A portable instrument hangs from a neck strap. On each side wall a wire loop takes the strap's hook, and this fitting holds the loop.

Datum: the midpoint between two M2.5 threads in the wall, 20.6 mm apart on a level line.

- The wall is flat and upright to 3.5 mm above the datum. From there to 7.5 mm the edge of the top deck stands 0.8 mm proud of it. The deck's top is level.
- The loop is of 1.5 mm wire. Its straight side lies level, 6.5 mm above the datum and 1.8 mm off the wall, and is straight for 12.8 mm. The wire's two ends meet at its middle and must stay enclosed.
- The loop must swing freely.
- Load: 35 N upward on the loop.
- A cord up to 3 mm thick leaves the machine directly above, its axis 14 mm over the datum.
- Outdoor use, handled daily.
- Two per machine, 4,000 a year.

At 4,000 a year a zinc die casting gives the eye, the screw seats and the outer shape in one shot. It is nickel-plated against weather and wear.

The plate is 28.6 mm wide and 5 mm thick. The screw heads sink 2.2 mm into it, so nothing catches on clothing. A pocket in its back saves metal.

From the top edge a tongue 12 mm wide arches up in front of the wire and in above it, over the edge of the deck. Deck edge and tongue together close an eye about 3 × 2.5 mm, which the 1.5 mm wire turns in. The width covers the wire's joint and stays within its straight length. The tongue ends 10.7 mm above the datum, below the cord.

The weakest place is the 1.8 mm arch. The load passes 2.3 mm off its middle: 35 × 2.3 = 80 N·mm gives 12.7 MPa, and the direct pull adds 1.7. Zinc carries that easily.

The model, in FreeCAD:

```python
"""Strap bracket. The origin is the datum, on the wall's face; Y is up and Z points off the wall.

SKIRT_Z and TOP_SCREW_Z are heights in the machine, of the deck's lower edge and of the datum.
"""

import math

import FreeCAD as App
import Part
from FreeCAD import Vector

SKIRT_Z = 95.5
STRAP_HOLE_D = 2.9
TOP_SCREW_Z = 92
STRAP_SCREW_Y = 10.3

top = SKIRT_Z - TOP_SCREW_Z - 0.1


def rounded_wire(points, radii, inset, z):
    """Counterclockwise polygon with rounded corners, then moved inwards by inset."""
    corners = [Vector(x, y, z) for x, y in points]
    arcs = []
    for i, (p, r) in enumerate(zip(corners, radii)):
        u = (p - corners[i - 1]).normalize()
        v = (corners[(i + 1) % len(corners)] - p).normalize()
        half = u.getAngle(v) / 2
        side = 1 if u.cross(v).z > 0 else -1
        n1 = Vector(-u.y, u.x, 0)
        n2 = Vector(-v.y, v.x, 0)
        middle = (n1 + n2).normalize()
        setback = r * math.tan(half)
        arcs.append((
            p - u * setback + n1 * inset,
            p + middle * (side * r * (1 / math.cos(half) - 1) + inset),
            p + v * setback + n2 * inset,
        ))
    edges = []
    for i, arc in enumerate(arcs):
        edges.append(Part.Arc(*arc).toShape())
        edges.append(Part.LineSegment(arc[2], arcs[(i + 1) % len(arcs)][0]).toShape())
    return Part.Wire(edges)


def tapered_prism(points, radii, height, taper):
    """Rounded polygon raised from Z = 0, narrowing by taper degrees."""
    inset = height * math.tan(math.radians(taper))
    return Part.makeLoft(
        [rounded_wire(points, radii, 0, 0), rounded_wire(points, radii, inset, height)],
        True, True,
    )


bracket = tapered_prism(
    [(0, -8.8), (5.8, -3.9), (14.3, -3.9), (14.3, top), (-14.3, top), (-14.3, -3.9), (-5.8, -3.9)],
    [0.8, 0.5, 0.8, 0.8, 0.8, 0.8, 0.5],
    5, 1.5,
)

profile = [(top - 1, 0.95), (5, 0.95), (5.1, 3.2), (8.1, 3.2),
           (8.3, -0.8), (10.7, -0.8), (10.5, 5), (top - 1, 5)]
tongue = Part.Face(Part.makePolygon([Vector(-6, y, z) for y, z in profile + profile[:1]]))
tongue = tongue.extrude(Vector(12, 0, 0))
tongue = tongue.makeFillet(1, [
    e for e in tongue.Edges
    if abs(e.CenterOfMass.x) < 1 and 5 < e.CenterOfMass.y < 8.2 and 3 < e.CenterOfMass.z < 3.4
])
tongue = tongue.makeFillet(2, [
    e for e in tongue.Edges
    if abs(e.CenterOfMass.x) < 1 and 10.4 < e.CenterOfMass.y < 10.6 and e.CenterOfMass.z > 4.9
])
bracket = bracket.fuse(tongue).removeSplitter()

for s in (1, -1):  # draft on the tongue
    side = [(s * 6, -1), (s * 7, -1), (s * 7, 6), (s * 5.8, 6), (s * 6, -1)]
    wedge = Part.Face(Part.makePolygon([Vector(x, 12, z) for x, z in side]))
    bracket = bracket.cut(wedge.extrude(Vector(0, -(12 - top + 0.14), 0)))

strap_screws = [(STRAP_SCREW_Y, 0), (-STRAP_SCREW_Y, 0)]
for x, y in strap_screws:
    head_r = 5.4 / 2
    bracket = bracket.cut(Part.makeCone(
        head_r - 2.2 * math.tan(math.radians(2)), head_r, 2.2, Vector(x, y, 5 - 2.2)
    ))
    bracket = bracket.cut(Part.makeCylinder(STRAP_HOLE_D / 2, 2.8, Vector(x, y, 0)))

core = tapered_prism(
    [(0, -6), (5.5, -1.6), (5.5, 1.6), (-5.5, 1.6), (-5.5, -1.6)],
    [1] * 5,
    3, 3,
)
bracket = bracket.cut(core)  # cored

result = bracket.removeSplitter()
Part.show(result)
```
